Planet gear for the first and fastest stage of a mower's wheel drive. People sit in the garden while it runs, and this stage makes the most noise.

- Meshes with a 15-tooth sun on the motor's shaft and a fixed 57-tooth ring, both steel, module 0.6, 20 degrees.
- Runs on a steel pin of 4 mm, 10.8 mm from the drive's axis. Three planets share the load.
- Room along the pin: 6.4 mm, between a steel washer and the carrier's flat face. It may rub on both.
- The motor turns at 3,300 rpm with 0.056 N m at peak.
- Greased once for life, from frost to summer heat.
- 360,000 a year.

Steel on steel rings at motor speed, so these gears are plastic. The load allows it: 0.056 N m over three planets at 4.5 mm radius is 4.1 N a tooth, about 3.5 MPa at the root. The pin sees twice that force, 8.3 / (4 x 6) = 0.35 MPa, at 0.4 m/s. Greased acetal runs well at that, and it is moulded complete with its teeth.

Sun and ring leave room for (57 - 15) / 2 = 21 teeth. The face is 6 mm wide, which leaves 0.4 mm of end play. Teeth are 0.08 mm thinner than nominal, since plastic grows more in the heat than the steel round it. The bore is 4.15 mm, since in frost it shrinks more than its steel pin, by some 0.02 mm over 40 degrees, and the mould's tolerance and the grease need room too.

The melt enters at one face, and the stub it leaves would scrape on the carrier. A dimple 2.4 mm wide and 0.7 mm deep, between bore and teeth, keeps it below the surface. The bore has a countersink on the same face.

The model, in FreeCAD:

```python
"""Quiet planet."""

import math
import FreeCAD as App
import Part
from FreeCAD import Vector

MODULE = 0.6
PLANET = 21
FACE_W = 6
PIN_D = 4
LEAD_IN = 0.3
PLANET_GATE = (3.8, 2.4, 0.7)


def tan(degrees):
    return math.tan(math.radians(degrees))


def polar(r, degrees):
    return Vector(r * math.cos(math.radians(degrees)), r * math.sin(math.radians(degrees)), 0)


def peg(at, d, z0, z1, draft):
    """A round boss or core pin of diameter d at z0, narrowing toward z1 by the draft angle."""
    height = abs(z1 - z0)
    axis = Vector(0, 0, math.copysign(1, z1 - z0))
    return Part.makeCone(d / 2, d / 2 - height * tan(draft), height, Vector(at[0], at[1], z0), axis)


def gear(teeth, tip=1.0, root=1.25, thinner=0.04):
    """Involute teeth of 20 degrees, one of them along x; tip and root in modules."""
    pitch = MODULE * teeth / 2
    base, outer, inner = pitch * math.cos(math.radians(20)), pitch + tip * MODULE, pitch - root * MODULE

    def half_width(r):
        angle = math.acos(min(base / r, 1))
        return math.degrees(math.pi / (2 * teeth) - thinner / (2 * pitch) + tan(20) - math.radians(20) - math.tan(angle) + angle)

    start, edges = max(base, inner), []
    for k in range(teeth):
        a, step = 360 * k / teeth, 360 / teeth
        up, down = ([polar(r, a + hand * half_width(r)) for r in (start, (start + outer) / 2, outer)] for hand in (-1, 1))
        feet = [polar(inner, b) for b in (a - half_width(start), a + half_width(start), a + step - half_width(start))]
        if start > inner:
            edges.append(Part.LineSegment(feet[0], up[0]).toShape())
        edges.append(Part.Arc(*up).toShape())
        edges.append(Part.LineSegment(up[2], down[2]).toShape())
        edges.append(Part.Arc(*down[::-1]).toShape())
        if start > inner:
            edges.append(Part.LineSegment(down[0], feet[1]).toShape())
        edges.append(Part.LineSegment(feet[1], feet[2]).toShape())
    return Part.Face(Part.Wire(edges))


planet = gear(PLANET, thinner=0.08).extrude(Vector(0, 0, FACE_W))
planet = planet.cut(Part.makeCylinder((PIN_D + 0.15) / 2, FACE_W))
planet = planet.cut(peg((0, 0), PIN_D + 0.15 + 2 * LEAD_IN, FACE_W, FACE_W - 1, 45))
r, d, depth = PLANET_GATE  # the gate's vestige stays below the face that runs on the carrier
planet = planet.cut(peg((0, r), d, FACE_W, FACE_W - depth, 10))

result = planet
Part.show(result)
```
